Design the front shell of a toy robot's head. Heights are above the floor; depths are ahead of the seam where it meets the rear shell.

- Rear shell: half width 21 mm from height 303 to 314, 14 mm at the top, 330.
- Visor: a smoked pane 34 mm wide between heights 298 and 313, with a flange that bears from behind. Eye lamps and an infrared receiver look through it.
- Lamp board: 1 mm thick, rear face 13 mm ahead of the seam, with a hole on the centre line at height 317. A 2.6 x 8 mm tapping screw comes through it from behind and reaches 4.5 mm past it.
- Ear discs: 27 mm across, on the seam at height 312.5, each with a 7.9 mm spigot.
- Collar below: its rim's plane is at height 287 under the chin, 36 mm ahead, and 295 at the seam.

The toy gets dropped. 100,000 a year.

A white ABS moulding suits a part that gets dropped and is seen from close by. The shell is 1.5 mm thick and opens straight back to the seam, so a plain two-part mould makes it. The two pads under the ear discs are cored out from the seam as well, which leaves 1.5 mm under the disc and round the pad's rim. Left solid, they would be over 5 mm thick in their upper halves, where the ABS would cool slowly and leave sinks and voids.

The visor's opening is cut to the pane's outline, and the flange closes it from inside, so the pane can't be pulled out through the hole. One post of 5.4 mm reaches back to 14 mm ahead of the seam. There it meets the lamp board, and the single screw clamps board and both shells together. Its pilot hole is 2.1 mm.

Each ear's spigot sits in an 8.1 mm hole that is half in this shell and half in the rear one, which also lines the two up. The jaw's lower edge rises from about height 291 at the chin to 296 at the seam, and so stays above the collar's rim. A small notch marks the chin.

The part in build123d (millimetres):

```python
"""Face. z is the height above the floor; the face looks toward -y, and the seam with the rear shell lies at y = 1."""

import math
from functools import cache
from build123d import *

WALL = 1.5
DRAFT = 1.0  # degrees
CORNER_R = WALL / 2
ROOT_R = 0.5
SHARP = 40  # faces that turn by more degrees than this meet in a corner
CURVE = -1  # in an outline, in place of a radius: the corner only steers a curve
HEAD_Y, EAR_Z = 1, 312.5
FACE = [(289, 0, [(18, 0), (15, 21), (7, 31), (0, 33)]), (296.5, 0, [(21, 0), (20, 22), (9, 33), (0, 36)]), (302, 0, [(21, 0), (19.5, 21), (9, 30), (0, 32.5)]),
        (314, 0, [(21, 0), (17.5, 22), (11, 26.5), (0, 28.5)]), (327, 0.03, [(17.5, 0), (14.5, 16), (10, 18.5), (0, 19.5)]),
        (330, 0.06, [(14, 0), (12, 11), (8, 13.5), (0, 14.5)])]
HELMET = [(296, -0.03, [(17, 0), (14, 6), (8, 10)]), (303, 0, [(21, 0), (18, 8), (10, 14.5)]), (314, 0, [(21, 0), (18, 8), (10, 15)]),
          (327, 0.02, [(17.5, 0), (15.5, 8), (10, 14.5)]), (330, 0.02, [(14, 0), (13, 8), (9, 14)])]
CREST = [(8, 14, 322, 329.5), (20, 13.5, 325, 329.3), (31, 9.5, 327, 329.1), (36, 4, 327.7, 329)]  # depth, half width, underside, top
VISOR = [(0, 302), (8, 298), (17, 302), (13.5, 313), (0, 311.5)]
EAR_D, EAR_X = 27, 21.3
PILOT_D, CLEAR_D, POST_D, SPIGOT_D = 2.1, 2.8, 5.4, 4.2
WELL_D, WELL_BORE, WELL_FLOOR = 7.8, 5.4, 2.5
BOSS_DRAFT = 0.7
LEAST_DRAFT = 0.55
GLUE_PLAY = 0.1
HEAD_SCREW = (0, 317, 13)
HEAD_BOARD = (29, 23, 1.0)
HEAD_FLOOR = HELMET[0][0]
GEAR_PLAY = 0.05
WHEEL_D = 24
AXLE_Y = 14
FOOT_STAGES = [(0.5, 10, 25), (0.5, 10, 26), (0.5, 10, 28), (0.5, 10, 28)]  # a foot's gears, from its axle to its motor, 51 : 1; the head doesn't use them
FOOT_TRAIN = [112, 165, 195, 198]  # the way from each shaft to the next


def slope(degrees):
    return math.tan(math.radians(degrees))


def polar(radius, degrees, centre=(0, 0)):
    return (centre[0] + radius * math.cos(math.radians(degrees)), centre[1] + radius * math.sin(math.radians(degrees)))


def flipped(outline):
    return [(-p[0], *p[1:]) for p in reversed(outline)]


def symmetric(outline):
    """The whole outline from its right half."""
    return outline + [p for p in flipped(outline) if p[0]]


def oblong(u0, u1, v0, v1, radius=0):
    return [(u0, v0, radius), (u1, v0, radius), (u1, v1, radius), (u0, v1, radius)]


def inset(outline, by):
    """The outline moved inward all round; corner radii follow."""
    corners = [Vector(*p[:2]) for p in outline]
    sense = math.copysign(1, sum(a.cross(b).Z for a, b in zip(corners, corners[1:] + corners[:1])))
    moved = []
    for i, here in enumerate(corners):
        come, go = (here - corners[i - 1]).normalized(), (corners[(i + 1) % len(corners)] - here).normalized()
        there = here + Vector(-come.Y - go.Y, come.X + go.X) * (sense * by / (1 + come.dot(go)))
        radius = outline[i][2] if len(outline[i]) > 2 else 0
        moved.append((there.X, there.Y, max(radius - by * math.copysign(1, sense * come.cross(go).Z), 0.15) if radius > 0 else radius))
    return moved


def contour(outline, place):
    """A closed wire through corners (u, v) or (u, v, radius); place(u, v) puts them in space."""
    corners, radii = [place(*p[:2]) for p in outline], [p[2] if len(p) > 2 else 0 for p in outline]
    turns = []
    for i, (here, radius) in enumerate(zip(corners, radii)):
        j = (i + 1) % len(corners)
        if radius == CURVE:
            a, b = ((here + corners[k]) / 2 if radii[k] == CURVE else corners[k] for k in (i - 1, j))
            turns.append((a, Edge.make_bezier(a, here, b), b))
        elif radius:
            back, on = (corners[i - 1] - here).normalized(), (corners[j] - here).normalized()
            half = math.radians(back.get_angle(on)) / 2
            a, b = here + back * (radius / math.tan(half)), here + on * (radius / math.tan(half))
            turns.append((a, Edge.make_three_point_arc(a, here + (back + on).normalized() * (radius / math.sin(half) - radius), b), b))
        else:
            turns.append((here, None, here))
    edges = []
    for (_, bend, end), (start, _, _) in zip(turns, turns[1:] + turns[:1]):
        edges += [bend] * bool(bend) + ([Edge.make_line(end, start)] if (end - start).length > 1e-6 else [])
    return Wire(edges)


def smoothed(rows, count):
    """Rows at even steps, on curves that pass through the given ones and never overshoot them."""
    steps = [math.hypot(b[0] - a[0], max(abs(q - p) for p, q in zip(a[1:4], b[1:4]))) for a, b in zip(rows, rows[1:])]
    rates = [[(q - p) / h for p, q in zip(a, b)] for a, b, h in zip(rows, rows[1:], steps)]
    slopes = [rates[0], *([2 * p * q / (p + q) if p * q > 0 else 0 for p, q in zip(a, b)] for a, b in zip(rates, rates[1:])), rates[-1]]
    out = []
    for i in range(count):
        s, k = i * sum(steps) / (count - 1), 0
        while k < len(steps) - 1 and s > steps[k]:
            s, k = s - steps[k], k + 1
        t, h = s / steps[k], steps[k]
        out.append([(1 + 2 * t) * (1 - t) ** 2 * a + t * (1 - t) ** 2 * h * p + t * t * (3 - 2 * t) * b + t * t * (t - 1) * h * q
                    for a, b, p, q in zip(rows[k], rows[k + 1], slopes[k], slopes[k + 1])])
    return out


def turned(profile, origin=(0, 0, 0), axis=(0, 0, 1), seam=None):
    """A solid of revolution from corners (radius, height) or (radius, height, corner radius)."""
    plane = Plane(origin, x_dir=seam, z_dir=axis)
    return Solid.revolve(Face(contour(profile, lambda r, h: plane.from_local_coords((r, 0, h)))), 360, Axis(origin, axis))


def gathered(result):
    solids = result.solids()
    return solids[0] if len(solids) == 1 else Compound(list(solids))


def fused(first, *others):
    return gathered(first.fuse(*others)) if others else first


def less(whole, *tools):
    return gathered(whole.cut(*tools))


def corners(solid, sense, where=lambda point: True, longer=0):
    """The sharp edges of a solid, its outside corners (sense 1) or its inside ones (-1), that lie from end to end where the test says."""
    borders = {}
    for face in solid.faces():
        for edge in face.edges():
            borders.setdefault(edge, []).append((face, edge))
    sharp = ShapeList()
    for (face, edge), (other, _) in (pair for pair in borders.values() if len(pair) == 2):
        if edge.length > longer and all(where(edge @ along) for along in (0, 0.5, 1)):
            first, second = face.normal_at(edge @ 0.5), other.normal_at(edge @ 0.5)
            if first.get_angle(second) > SHARP and sense * first.cross(second).dot(edge % 0.5) > 0:
                sharp.append(edge)
    return sharp


def join(*solids):
    add(list(solids))


def cut(*solids):
    add(list(solids), mode=Mode.SUBTRACT)


class Half:
    """One side of a mould's parting plane. w runs out of the plane along the pull; u and v are the two other axes in the order x, y, z."""

    def __init__(self, axis, sign, parting=0):
        self.axis, self.sign, self.parting = "XYZ".index(axis), sign, parting
        self.pull = self.at(0, 0, 1) - self.at(0, 0, 0)

    def at(self, u, v, w=0):
        point = [u, v]
        point[self.axis:self.axis] = [self.parting + self.sign * w]
        return Vector(*point)

    def pad(self, outline, w0, w1, draft=DRAFT, true_at=None):
        """A prism that narrows along the pull (widens, if draft is negative); the outline holds at w0, or at true_at."""
        level = w0 if true_at is None else true_at
        return Solid.make_loft([contour(inset(outline, (w - level) * slope(draft)), lambda u, v: self.at(u, v, w)) for w in (w0, w1)], ruled=True)

    def peg(self, spot, diameter, w0, w1, draft=0):
        """A round pin or hole, of this diameter at w0."""
        plane, far = Plane(self.at(*spot, w0), z_dir=self.pull * math.copysign(1, w1 - w0)), diameter / 2 - (w1 - w0) * slope(draft)
        return Solid.make_cone(diameter / 2, far, abs(w1 - w0), plane) if draft else Solid.make_cylinder(diameter / 2, abs(w1 - w0), plane)

    def tube(self, spot, outer, bore, w0, w1=70):
        """A hollow boss whose wall thickens from its tip at w0 toward its root."""
        grown = abs(w1 - w0) * slope(DRAFT)
        return turned([(bore / 2, w0), (outer / 2, w0), (outer / 2 + grown, w1), (bore / 2 - grown, w1)], self.at(*spot), self.pull)

    def depth(self, solid, spot):
        """How far the solid reaches along the pull at that spot."""
        start = self.at(*spot)
        return max((point - start).dot(self.pull) for point, _ in solid.find_intersection_points(Axis(start, self.pull)))

    def seat(self, spot, w):
        """The place of a screw or pin that stands on this spot and looks along the pull."""
        return Location(Plane(self.at(*spot, w), x_dir=self.at(1, 0) - self.at(0, 0), z_dir=self.pull))

    def rib(self, outline, w0=-3, w1=70):
        """A rib that stands from the wall to w0; it is taken out of the room inside a shell."""
        return self.pad(outline, w0, w1, -BOSS_DRAFT, max(w0, 0))

    def above(self, solid, level=0):
        return less(solid, self.pad(oblong(-400, 400, -400, 400), level - 100, level, 0))

    def eased(self, room, radius=CORNER_R, beyond=0):
        """The room or cutter with those of its corners rounded that lie this far along the pull or farther."""
        edges = [edge for edge in corners(room, 1) if (edge @ 0.5 - self.at(0, 0)).dot(self.pull) > beyond + 0.01] if radius else []
        return room.fillet(radius, edges) if edges else room

    def post(self, spot, diameter, w0, w1, draft, radius=ROOT_R):
        """A peg that stands on a flat wall at w0, with the round at its root; the round ends a hair inside the wall."""
        near, far, foot = diameter / 2, diameter / 2 - (w1 - w0) * slope(draft), w0 - 0.02
        return turned([(0, foot - 0.3), (near + radius, foot - 0.3), (near + radius, foot), (near, foot, radius), (far, w1), (0, w1)], self.at(*spot), self.pull,
                      self.at(1, 0) - self.at(0, 0))

    def hull(self, rows, wall=0, ends=(True, True), across=False, level=None):
        """A smooth half body through rows (v, u0, u1, depth, fullness, fall, crest); with wall, the room inside it or, if negative, a larger body.
        ends: which are closed. across: the rows follow u in place of v."""
        rows = [[*r[:4], *(r[4] if isinstance(r[4], tuple) else (r[4], r[4])), r[5], r[6] if len(r) > 6 else (r[1] + r[2]) / 2] for r in rows]
        rows = smoothed(rows, 2 * len(rows) + 1)
        near = [(rows[max(k - 1, 0)], rows[min(k + 1, len(rows) - 1)]) for k in range(len(rows))]
        moved = []
        for row, (a, b) in zip(rows, near):
            steep = [min(math.hypot(1, (b[i] - a[i]) / (b[0] - a[0])), 3.2) for i in (1, 2, 3)]
            moved.append([row[0], row[1] + wall * steep[0], row[2] - wall * steep[1], row[3] - wall * steep[2], *row[4:], max(steep[:2])])
        if wall > 0:
            for way, closed in zip((1, -1), ends):
                moved = moved[::way]
                limit = moved[0][0] + way * (wall if closed else -0.8)
                inside = [r for r in moved[1:] if (r[0] - limit) * way > 0.3 * abs(moved[1][0] - moved[0][0])]
                a, b = moved[-len(inside) - 1], inside[0]
                moved = ([[p + (q - p) * (limit - a[0]) / (b[0] - a[0]) for p, q in zip(a, b)]] + inside)[::way]
        under, sections = 2 if wall > 0 else 1, []
        for v, u0, u1, depth, full0, full1, fall, crest, steep in moved:
            place = (lambda u, w: self.at(v - fall * w, u, w)) if across else (lambda u, w: self.at(u, v - fall * w, w))
            quarters = []
            for rim, full in ((u0, full0), (u1, full1)):
                rise = full * (depth + under)
                lean = math.copysign(rise * slope(1.3 * DRAFT) * steep, crest - rim)
                quarters.append([place(rim, -under), place(rim + lean, rise - under), place(crest + (rim - crest) * full, depth), place(crest, depth)])
            sections.append(Wire([Edge.make_bezier(*quarters[0]), Edge.make_bezier(*quarters[1][::-1]), Edge.make_line(quarters[1][0], quarters[0][0])]))
        return self.above(Solid.make_loft(sections), -(wall > 0) if level is None else level)

    def facets(self, levels, wall=0, ends=(True, True)):
        """A faceted half body, the same on both sides, through levels (v, fall, corners (u, w) from the parting to the middle); wall as for hull."""
        sections = []
        for k, (v, fall, corners) in enumerate(levels):
            a, b = levels[max(k - 1, 0)], levels[min(k + 1, len(levels) - 1)]
            steep = min(math.hypot(1, (b[2][-1][1] - a[2][-1][1]) / (b[0] - a[0])), 1.4)
            (u0, _), (u1, w1) = corners[:2]
            outline = inset(symmetric([(u0 + (u0 - u1) * 6 / w1, -6), *corners[1:]]), wall * steep)
            if wall > 0 and k in (0, len(levels) - 1):
                v += (wall if ends[k > 0] else -0.8) * (-1 if k else 1)
            sections.append(contour(outline, lambda u, w: self.at(u, v - fall * w, w)))
        return self.above(Solid.make_loft(sections, ruled=True), -(wall > 0))

    def button(self, centre, facing, radius, flare=0.3, height=9):
        """A round boss on a slanted wall, whose side follows the pull, and the dish in its face."""
        boss = Solid.make_loft([Wire.make_circle(r, Plane(Vector(centre) - self.pull * w, z_dir=facing))
                                for r, w in ((radius + flare * height, height), (radius, 0))], ruled=True)
        return boss, turned([(0, -0.7), (0.78 * radius - 1.3, -0.7), (0.78 * radius + 0.55, 0.3), (0, 0.3)], centre, facing)


HEAD = {"front": Half("Y", -1, HEAD_Y), "back": Half("Y", 1, HEAD_Y)}


def rod(start, end, diameter):
    start, end = Vector(start), Vector(end)
    return Solid.make_cylinder(diameter / 2, (end - start).length, Plane(start, z_dir=end - start))


def pilot(half, spot, start, depth):
    """The cored hole that a tapping screw cuts its thread in."""
    return half.peg(spot, PILOT_D, start, start + min(depth, 21), LEAST_DRAFT)


def hollow(half, room, screws=(), heads=False, inner=(), spigots=True):
    """Hollows the shell in hand, and leaves its ribs and bosses (inner) standing. At each screw it gets a post or, on the side of the heads, a well."""
    places = [((u, v), -joint if heads else joint) for u, v, joint in screws]
    across = WELL_D if heads else POST_D
    bosses = [*inner, *(half.peg(spot, across, start or -3, 70, -BOSS_DRAFT) for spot, start in places)]
    cut(less(room, *bosses) if bosses else room)
    stubs = [half.peg(spot, across, start, 0, -BOSS_DRAFT) for spot, start in places if start < 0]
    if heads:
        holes = [turned([(0, start - 1), *[((SPIGOT_D + 0.25) / 2, start - 1), ((SPIGOT_D + 0.25) / 2, start + 1), (CLEAR_D / 2, start + 1)] * spigots,
                         *[(CLEAR_D / 2, start - 1)] * (not spigots),
                         (CLEAR_D / 2, start + WELL_FLOOR), (WELL_BORE / 2, start + WELL_FLOOR), (WELL_BORE / 2 + 60 * slope(BOSS_DRAFT), start + WELL_FLOOR + 60),
                         (0, start + WELL_FLOOR + 60)], half.at(*spot), half.pull) for spot, start in places]
    else:
        stubs += [half.peg(spot, SPIGOT_D, start - 0.9, start) for spot, start in places if spigots]
        holes = [pilot(half, spot, start - 1, half.depth(room, spot) - start + 0.7) for spot, start in places]
    if stubs:
        join(*stubs)
    if holes:
        cut(*holes)


def centres(stage):
    module, pinion, wheel = stage
    return module * (pinion + wheel) / 2 + GEAR_PLAY


def meshed(stage, wheel_angle, way):
    """The angle at which a pinion, which lies that way from its wheel, meshes with it."""
    _, pinion, wheel = stage
    return way + 180 - (180 - wheel * (way - wheel_angle)) / pinion


AXLE = (AXLE_Y, WHEEL_D / 2)
FOOT_SHAFTS, FOOT_ANGLES = [AXLE], [0]
for stage, way in zip(FOOT_STAGES, FOOT_TRAIN):
    FOOT_SHAFTS.append(polar(centres(stage), way, FOOT_SHAFTS[-1]))
    FOOT_ANGLES.append(meshed(stage, FOOT_ANGLES[-1], way))


def ear_seat(hand, wall=0):
    return turned([(0, 12), (EAR_D / 2 + 0.5 - wall, 12), (EAR_D / 2 - wall, EAR_X - wall), (0, EAR_X + 0.3 - wall)], (0, HEAD_Y, EAR_Z), (hand, 0, 0), (0, 0, 1))


@cache
def head_skin(side, wall=0):
    half = HEAD[side]
    parts = [half.facets(FACE, wall, (False, True)) if side == "front" else half.facets(HELMET, wall)]
    parts += [half.above(ear_seat(hand, wall), -(wall > 0)) for hand in (1, -1)]  # the pads under the ear discs; with a wall, their cores
    if side == "back" and not wall:
        parts.append(Solid.make_loft([contour([(-a, high - 1.1), (-0.6 * a, low), (0.6 * a, low), (a, high - 1.1), (0.8 * a, high), (-0.8 * a, high)], lambda u,
                                              v: half.at(u, v, w)) for w, a, low, high in CREST], ruled=True))
    return fused(*parts)


def ear_holes():
    return [rod((hand * 15, HEAD_Y, EAR_Z), (hand * 25, HEAD_Y, EAR_Z), 8 + GLUE_PLAY) for hand in (1, -1)]


def facing(sign, x, spot, angle=0):
    """The place of a piece whose axis runs across the robot, toward +x or -x; its own x lies at this angle from +y."""
    return Pos(x, *spot) * Rot(angle, 0, 0) * Location(Plane((0, 0, 0), x_dir=(0, 1, 0), z_dir=(sign, 0, 0)))


half, (u, v, joint) = HEAD["front"], HEAD_SCREW
with BuildPart() as part:
    join(head_skin("front"))
    hollow(half, head_skin("front", WALL), [(u, v, joint + HEAD_BOARD[2])], spigots=False)
    cut(half.pad(symmetric(VISOR), 14, 45, true_at=25), *ear_holes())
    cut(Half("X", 1).pad([(HEAD_Y + 2, HEAD_FLOOR + 0.3), (HEAD_Y - 40, 290), (HEAD_Y - 40, 280), (HEAD_Y + 2, 280)], -30, 30, 0))  # jaw line
    cut(half.pad([(-7, 290.5), (7, 290.5), (0, 294.5)], 25, 45, -DRAFT, 33))  # chin

result = part.part
```
